When a press is overloaded, oil inside its slide has to escape at once to a dump valve. This part carries the oil from one pressure chamber to the valve.

- It joins two compression fittings for 42.4 mm pipe, which point the same way, with parallel axes 489 mm apart. Their bore is 30 mm.
- Both pipe stops lie in one plane, the datum. Each fitting grips the first 22 mm of pipe, which must be straight and round. Its nut is 26 mm long.
- Room: 280 mm out from the datum. Next to the valve, an oil tank begins 61 mm above the plane of the two axes and an air motor 64 mm below it.
- The valve opens at 153 bar. Pressure rises and falls with each stroke: 48 a minute at full length, and up to 88 when they are short.
- The flow is estimated at 550 litres a minute, still to be tested.
- The whole assembly rides up and down with the slide, in oil mist.
- Two per press, 40 a year.

Both fittings face the same way, so the pipe goes out, across and back in a flat U. It stays in the plane of the fittings, where it clears the tank and the motor by about 40 mm.

It is bent from one length of seamless hydraulic tube, 42.4 × 5 mm. There is no joint between the fittings that could leak. The bore of 32.4 mm is wider than the fittings' 30 mm, so the pipe is not the narrowest place.

The bends have a radius of 85 mm, two diameters. On their outside the wall thins to about 5 × 85 / 106 = 4 mm. At 153 bar the stress there is 15.3 × 42.4 / (2 × 4) = 81 MPa, which mild steel bears with room for the pulsing.

The legs are 140 mm long. Beyond the bend that leaves 55 mm straight, of which the fitting takes 22 mm. The rest is there to slide the nut back: a compression fitting wants a straight end of twice its nut, 2 × 26 = 52 mm. Legs of 125 mm would leave only 40 mm, 12 mm short of it. The pipe reaches 161 mm out, well within the 280 mm. Zinc plating keeps off rust.

The part in CadQuery (millimetres):

```python
"""Overload pipe. Both pipe stops lie at z = 0, and z points out from them; on the press the U lies flat, with y up."""

import cadquery as cq

POINT_X = 534
OVERLOAD_PIPE = (42.4, 5, 85, 140)
PUMP_PORT_X = 45


def piped(points, d, wall, radius):
    """Pipe through the four corners (x, z) of a U whose open end points to -Z, bent at a radius."""
    (x0, z0), (_, top), (x1, _), (_, z1) = points
    path = (
        cq.Workplane("XZ")
        .moveTo(x0, z0)
        .lineTo(x0, top - radius)
        .tangentArcPoint((x0 + radius, top), relative=False)
        .lineTo(x1 - radius, top)
        .tangentArcPoint((x1, top - radius), relative=False)
        .lineTo(x1, z1)
    )
    return (
        cq.Workplane("XY", origin=(x0, 0, z0))
        .circle(d / 2)
        .circle(d / 2 - wall)
        .sweep(path)
    )


HALF_SPAN = (POINT_X - PUMP_PORT_X) / 2
OVERLOAD_PIPE_WAY = [
    (-HALF_SPAN, 0),
    (-HALF_SPAN, OVERLOAD_PIPE[3]),
    (HALF_SPAN, OVERLOAD_PIPE[3]),
    (HALF_SPAN, 0),
]

result = piped(OVERLOAD_PIPE_WAY, *OVERLOAD_PIPE[:3])
```
